Please design the large gear that sits around the hollow input shaft of a robot's waist reducer. Cables pass through the shaft, so the gear needs an open middle.

The shaft's journal is 100 mm across. Its flange is 140 mm across, has eight M6 threads on a 122 mm circle, and its face is the datum. The gear sits on that face. Above it, the inner ring of a 100 x 125 x 13 bearing must rest 26 mm from the datum.

The gear meshes with a 22-tooth pinion of module 2.5 and 20 degrees at 150 mm centres, whose teeth span -2 to 22 mm. The gear carries 110 N m at the drive's rating and 275 N m at peak, in both directions, at up to 830 rpm in grease. The yearly number is 360.

Centres and pinion fix the gear at 98 teeth, 250 mm over the tips. I make it 20 mm wide, inside the pinion's 24, so that small height errors cost no contact. It is 16MnCr5, turned, hobbed and case-hardened, with the tooth flanks ground.

The bore slides on the 100 mm journal and centres the teeth. A collar 108 mm across rises 6 mm above the gear and carries the bearing's inner ring at 26 mm. Eight M6 heads are sunk 8 mm into the top face, clear of collar and bearing.

Those screws carry the torque by friction. At about 16 kN each, friction holds 8 x 16,000 x 0.15 x 0.061 = 1,171 N m. That covers the rating, and the 275 N m peak 4.3 times over. With grease on the faces, at 0.10, it still holds 781 N m. So the gear does not slip in its 6.6 mm holes, and it needs no pins.

CAD program (build123d, mm):

```python
"""Centre gear. Z points up; the face of the shaft's flange, the datum, lies at z = 360."""

import math
from collections import namedtuple
from build123d import *

MODULE = 2.5
GEAR_TEETH = 98
GEAR_Z, GEAR_W, GEAR_BEARING_Z = 360, 20, 386
LEAD_IN = 0.8
PITCH = {3: 0.5, 4: 0.7, 5: 0.8, 6: 1, 8: 1.25, 10: 1.5, 12: 1.75, 16: 2, 20: 2.5}
CORE_DRILL = {3: 2.5, 4: 3.3, 5: 4.2, 6: 5, 8: 6.8, 10: 8.5, 12: 10.2, 16: 14, 20: 17.5}
CLEAR = {3: 3.4, 4: 4.5, 5: 5.5, 6: 6.6, 8: 9, 10: 11, 12: 13.5, 16: 17.5, 20: 22}
SINK = {5: 11.2, 8: 17.92, 12: 26.88}  # countersinks for ISO 10642
POINT = 0.5 / math.tan(math.radians(59))  # length of a drill's point, in diameters
Z = Vector(0, 0, 1)


def polar(r, angle, about=(0, 0)):
    return about[0] + r * math.cos(math.radians(angle)), about[1] + r * math.sin(math.radians(angle))


def circle_of(r, count, start=None, about=(0, 0)):
    """Points on a pitch circle; unless told, they straddle the axes."""
    return [polar(r, (180 / count if start is None else start) + 360 * k / count, about) for k in range(count)]


def at_z(points, z):
    return [Vector(x, y, z) for x, y in points]


def run_offs(wheels):
    """The angle at which a belt leaves each of its circles."""
    return [math.degrees(math.atan2(b[1] - a[1], b[0] - a[0]) - math.acos((a[2] - b[2]) / math.dist(a[:2], b[:2]))) for a, b in zip(wheels, [*wheels[1:], wheels[0]])]


def belt(wheels):
    """An outline drawn anticlockwise round circles (x, y, r); r < 0 is a hollow corner, r = 0 a sharp one."""
    normals, edges = run_offs(wheels), []
    for k, (wheel, ahead) in enumerate(zip(wheels, [*wheels[1:], wheels[0]])):
        r, come, go = wheel[2], normals[k - 1], normals[k]
        if r:
            wrap = (go - come) % 360 if r > 0 else -((come - go) % 360)
            edges.append(Edge.make_three_point_arc(*(polar(r, come + wrap * f, wheel) for f in (0, 0.5, 1))))
        edges.append(Edge.make_line(polar(r, go, wheel), polar(ahead[2], go, ahead)))
    return Face(Wire(edges))


def broken(profile):
    """The corners of a half section (r, z); a third size chamfers that corner."""
    points = []
    for before, corner, after in zip([profile[-1], *profile], profile, [*profile[1:], profile[0]]):
        if len(corner) < 3:
            points.append(corner)
        else:
            points += [tuple(c + (n - c) * corner[2] / math.dist(corner[:2], near[:2]) for c, n in zip(corner[:2], near[:2])) for near in (before, after)]
    return points


def spun(profile, at=(0, 0, 0), way=Z, rounds=()):
    """A half section (r, z) revolved about the line through at along way; rounds: (corner's number, radius)."""
    section = Face(Wire.make_polygon([(r, 0, z) for r, z in broken(profile)]))
    for k, radius in rounds:
        section = section.fillet_2d(radius, [section.vertices().sort_by_distance((profile[k][0], 0, profile[k][1]))[0]])
    return Solid.revolve(section, 360, Axis.Z).moved(Plane(at, z_dir=way).location)


def tube(r0, r1, z0, z1, edge=0):
    """Half section of a ring or rod with chamfered ends."""
    outer, inner = ((edge,) if edge else ()), ((edge,) if edge and r0 else ())
    return [(r0, z0, *inner), (r1, z0, *outer), (r1, z1, *outer), (r0, z1, *inner)]


Holes = namedtuple("Holes", "name kind at way d depth fine", defaults=(0,))  # fine: the pitch of a fine thread
Seat = namedtuple("Seat", "name at way d depth fit island stretch", defaults=(False, 0, None))


def pitch_of(holes):
    return holes.fine or PITCH.get(holes.d, 0)


def core_of(holes):
    return holes.d - holes.fine if holes.fine else CORE_DRILL.get(holes.d, 0)


def drilled_depth(holes):
    return holes.depth + {"tapped": math.ceil(2.5 * pitch_of(holes)), "reamed": 2}.get(holes.kind, 0)


def cutter(feature, at):
    r, depth = feature.d / 2, feature.depth
    if isinstance(feature, Seat):
        if feature.stretch:
            ends = [(-feature.stretch.length, 0, r), (feature.stretch.length, 0, r)]
            return Solid.extrude(Plane(at, x_dir=feature.stretch, z_dir=feature.way) * belt(ends), feature.way * depth)
        if feature.island:
            return spun([(feature.island / 2, 0), (r, 0), (r, depth), (feature.island / 2, depth)], at, feature.way)
        mouth = [(r + LEAD_IN, 0), (r, LEAD_IN)] if feature.fit else [(r, 0)]
        return spun([(0, 0), *mouth, (r, depth), (0, depth)], at, feature.way)
    if feature.kind == "sunk":
        sink, r = SINK[feature.d] / 2, CLEAR[feature.d] / 2
        return spun([(0, 0), (sink, 0), (r, sink - r), (r, depth), (0, depth)], at, feature.way)
    if "through" in feature.kind:
        return spun(tube(0, r, 0, depth), at, feature.way)
    core, bottom = {"tapped": core_of(feature) / 2, "reamed": r - 0.03}.get(feature.kind, r), drilled_depth(feature)
    step = [(r, depth), (core, depth)] if core < r else []
    return spun([(0, 0), (r, 0), *step, (core, bottom), (0, bottom + 2 * core * POINT)], at, feature.way)


def machine(features):
    """Cuts the seats and holes into the part that is being built."""
    for kind in (Seat, Holes):
        if cutters := [cutter(feature, at) for feature in features if isinstance(feature, kind) for at in feature.at]:
            add(cutters, mode=Mode.SUBTRACT)


SLIP = 0.015
GEAR_BOLT_R, BACKLASH, TOOTH_LEAD = 61, 0.12, 2.5
CENTRE_GEAR = [(50 + SLIP, GEAR_Z, 1), (MODULE * (GEAR_TEETH / 2 + 1), GEAR_Z), (MODULE * (GEAR_TEETH / 2 + 1), GEAR_Z + GEAR_W, TOOTH_LEAD), (54, GEAR_Z + GEAR_W), (54, GEAR_BEARING_Z, 0.5), (50 + SLIP, GEAR_BEARING_Z, 0.5)]


def counterbored(points, way, d, head_depth, through):
    return [Seat("counterbores", points, way, {6: 11, 8: 15, 12: 20}[d], head_depth), Holes("screws", "through", [p + way * head_depth for p in points], way, CLEAR[d], through - head_depth)]


CENTRE_GEAR_HOLES = counterbored(at_z(circle_of(GEAR_BOLT_R, 8), GEAR_Z + GEAR_W), -Z, 6, 8, GEAR_W)


def tooth_gaps(teeth, z0, z1):
    """The gaps that a 20 degree hob leaves; a tooth stands on +X."""
    pitch, pressure = MODULE * teeth / 2, math.radians(20)
    base, root, tip = pitch * math.cos(pressure), pitch - 1.25 * MODULE, pitch + MODULE + 0.5
    involute = lambda r: math.tan(a := math.acos(min(base / r, 1))) - a
    half = lambda r: math.degrees(math.pi / 2 / teeth + BACKLASH / 2 / pitch + involute(r) - involute(pitch))
    start = max(base, root + 0.4 * MODULE)
    flanks = [[polar(r, 180 / teeth + way * half(r)) for r in (start, (start + tip) / 2, tip)] for way in (-1, 1)]
    feet = [polar(root, 180 / teeth + way * (half(start) - math.degrees(0.18 * MODULE / root))) for way in (-1, 1)]
    edges = [*(Edge.make_three_point_arc(*f) for f in flanks), Edge.make_line(flanks[0][2], flanks[1][2]), Edge.make_line(*feet), *(Edge.make_line(p, f[0]) for p, f in zip(feet, flanks))]
    gap = Solid.extrude(Pos(0, 0, z0) * Face(Wire(edges)), Z * (z1 - z0))
    return [gap.rotate(Axis.Z, 360 * k / teeth) for k in range(teeth)]


with BuildPart() as gear:
    add(spun(CENTRE_GEAR))
    add(tooth_gaps(GEAR_TEETH, GEAR_Z, GEAR_Z + GEAR_W), mode=Mode.SUBTRACT)
    machine(CENTRE_GEAR_HOLES)

result = gear.part
```
